A carriage slides up and down on vertical hardened rods, moved by a hand-cranked screw. This part sits on a rod and is the carriage's lower stop. It must go to any height and stay there.

- Datum: the rod's axis and the carriage's underside at its lowest place.
- The rod is 19.96 mm across, ground and chromed.
- A bronze bush, 26 mm across, ends flush in the carriage's underside round the rod. The stop must bear on the carriage outside it.
- The crank's nut has a round flange of 25.5 mm radius, centred 45 mm from the rod's axis, reaching 10 mm below the datum. It must not touch the stop.
- Load: about 700 N down if someone winds the crank hard. The fifth's screw is turned by a spanner: the same pull on a 100 mm arm, against the crank's 36 mm, gives about 1950 N.
- Syrup and daily wiping; no sharp parts standing out.
- 300 a year, five to a machine. The fifth is fixed to a sliding rod and lands on a flat face round it. Two M6 cap screws stand on that face, 24 mm to either side of the rod's axis, with heads 10 mm across.

Three neighbours fix the outside diameter closely. It must be well over 26 mm to reach past the bush, and its radius must stay under 45 − 25.5 = 19.5 mm to miss the nut's flange and, on the fifth, under 24 − 5 = 19 mm to miss the screw heads. At 36 mm it bears on a ring 4 mm wide, after the chamfers, and clears the flange by 1.5 mm and the screw heads by 1 mm.

The bore is 20 mm, a sliding fit on the rod. That leaves a wall of 8 mm, so an M6 × 8 set screw lies flush and nothing catches a cloth. The height is 12 mm, with the thread in the middle.

A split clamping collar would hold without marking the rod, but needs a slot and a cross screw. This one is turned from 304 bar in one chucking and tapped in a jig. Whether a single set screw holds 700 N on a hardened rod, and 1950 N on the fifth, has to be tested. If it slips, the collar must be split and clamped after all. A flat on the rod is no remedy: a short one would fix the height, and a long one adds no hold along the rod.

CAD program (build123d, mm):

```python
"""Stop collar. z is the rod's axis; z = 0 is the collar's underside, 12 below the carriage's underside at its lowest place."""

from build123d import *

RIGHT = (1, 0, 0)
BACK = (0, 1, 0)
STANDING = (Align.CENTER, Align.CENTER, Align.MIN)
ROD_D = 20


def facing(point, way, x_dir=None):
    """A place whose z points along way."""
    return Location(Plane(point, x_dir=x_dir or (BACK if abs(way[0]) > 0.9 else Vector(RIGHT) - Vector(way) * way[0]), z_dir=way))


def hole(d, points, way, depth):
    with Locations(*[facing(p, way) for p in points]):
        Cylinder(d / 2, depth, align=STANDING, mode=Mode.SUBTRACT)


def lathe(profile, edge=0.5, mode=Mode.ADD):
    """Revolves (radius, z) points about z, with the square outside corners chamfered."""
    points, cut = [Vector(r, 0, z) for r, z in profile], []
    sense = sum(a.cross(b).Y for a, b in zip(points, points[1:] + points[:1]))
    for a, b, c in zip(points[-1:] + points, points, points[1:] + points[:1]):
        u, v = b - a, c - b
        square = edge and b.X > 0 and u.cross(v).Y * sense > 0 and abs(u.dot(v)) < 1e-6 and min(u.length, v.length) > 2.4 * edge
        cut += [b - u.normalized() * edge, b + v.normalized() * edge] if square else [b]
    revolve(Face(Wire.make_polygon(cut)), Axis.Z, mode=mode)


bore = ROD_D
d = 36
height = 12

with BuildPart() as part:
    lathe([(bore / 2, 0), (d / 2, 0), (d / 2, height), (bore / 2, height)])
    hole(6, [(-d / 2, 0, height / 2)], RIGHT, d / 2)

result = part.part
```
